- Takes one phase from its cable bushing up to the rearmost of three busbars, in a switchgear's gas tank.
- Datum, in mm: the centre of the bushing's end face, which looks rearward and has an M16 thread; y rearward, z up.
- A post insulator offers an M12 thread at y 0, z 900.
- Its busbar's rear face is at y 420, with two holes of 13.5 at z 1530, 15 either side of the centre line.
- The other two busbars cross its way, with rear faces at y 0 and 210 and undersides at z 1490. Bare metal of different phases keeps 125 apart.
- The earthed tank wall is 157 to one side, also to be kept 125 away; the next phase is 210 to the other.
- 1250 A. At 63 kA peak, up to 3.8 kN a metre sideways.
- Dry nitrogen, no fan, room up to 40 °C.
- 200 a year.

The bar has to get behind two busbars of other phases, so it passes below them. It climbs from the bushing, runs 420 mm rearward at z 1335, and rises again to its own busbar. The level run's top is at z 1340, 150 mm under the others.

It is flat copper of 60 x 10 mm, cut to length, bent twice by 90° on the flat with 15 mm inside radius, then drilled. Half its width is 30 mm, which leaves 127 mm to the tank wall. The 600 mm² carry 2.1 A/mm², and 2.7 beside the post's hole, where 465 mm² remain.

The post divides the long leg. The short-circuit push bends the bar edgewise, and most at the post. The 435 mm above it act as a cantilever, as the level run twists too easily to hold their top upright, and they carry half of that run's push too: 3.8 × (435² / 2 + 210 × 435) / (10 × 60² / 6) = 118 MPa. So the copper must be half-hard, which yields at about 200 MPa; soft copper would stay bent.

Matt black paint helps it radiate its heat. The contact areas are left as bare copper: in dry nitrogen they don't oxidise, so they need no plating. Corners of 10 mm at both ends ease the electric field.

The part in OpenSCAD (millimetres):

```openscad
// Riser bar C.

$fn = 96;

POLE_PITCH = 210;
CABLE_Z = 480;
BUS_Z = 2010;
BAR_T = 10;
BAR_W = 60;
BAR_BEND = 15;
LAP_PITCH = 30;
BAR_CORNER = 10;
M12_CLEAR = 13.5;
M16_CLEAR = 17.5;
CROSSING_Z = 1815;
RISER_POST_Z = 1380;

// The bar's origin is on its front face, at the cable's hole.
low = -BAR_W / 2;
high = BUS_Z - CABLE_Z + BAR_W / 2;
near = BAR_T / 2;                    // the legs' middles, in y
far = 2 * POLE_PITCH + BAR_T / 2;
step_z = CROSSING_Z - CABLE_Z;
eps = 0.1;

function arc(centre, r, from, to, steps = $fn / 4) =
    [for (i = [0 : steps])
        let (a = from + (to - from) * i / steps)
        centre + r * [cos(a), sin(a)]];

// The section of the bar as (y, z), with the inside radius BAR_BEND.
module folded() {
    outer = BAR_BEND + BAR_T;
    middle = BAR_BEND + BAR_T / 2;
    lower_bend = [near + middle, step_z - middle];
    upper_bend = [far - middle, step_z + middle];
    polygon(concat(
        [[near - BAR_T / 2, low - eps]],
        arc(lower_bend, outer, 180, 90),
        arc(upper_bend, BAR_BEND, -90, 0),
        [[far - BAR_T / 2, high + eps], [far + BAR_T / 2, high + eps]],
        arc(upper_bend, outer, 0, -90),
        arc(lower_bend, BAR_BEND, 90, 180),
        [[near + BAR_T / 2, low - eps]]
    ));
}

// The bar seen from the front, with round corners at its ends.
module front_outline() {
    offset(r = BAR_CORNER)
        offset(delta = -BAR_CORNER)
            translate([-BAR_W / 2, low])
                square([BAR_W, high - low]);
}

// A hole along y, through the leg whose middle is at y.
module hole(d, x, y, z) {
    translate([x, y, z])
        rotate([90, 0, 0])
            cylinder(d = d, h = 2 * BAR_T, center = true);
}

// Copper 60 x 10, bent on the flat, with round corners at its ends.
module riser_bar_c() {
    difference() {
        intersection() {
            rotate([90, 0, 90])
                linear_extrude(height = BAR_W + 2 * eps, center = true)
                    folded();
            translate([0, far + BAR_T, 0])
                rotate([90, 0, 0])
                    linear_extrude(height = far + 2 * BAR_T)
                        front_outline();
        }
        hole(M16_CLEAR, 0, near, 0);
        hole(M12_CLEAR, 0, near, RISER_POST_Z - CABLE_Z);
        for (s = [-1, 1])
            hole(M12_CLEAR, s * LAP_PITCH / 2, far, BUS_Z - CABLE_Z);
    }
}

riser_bar_c();
```
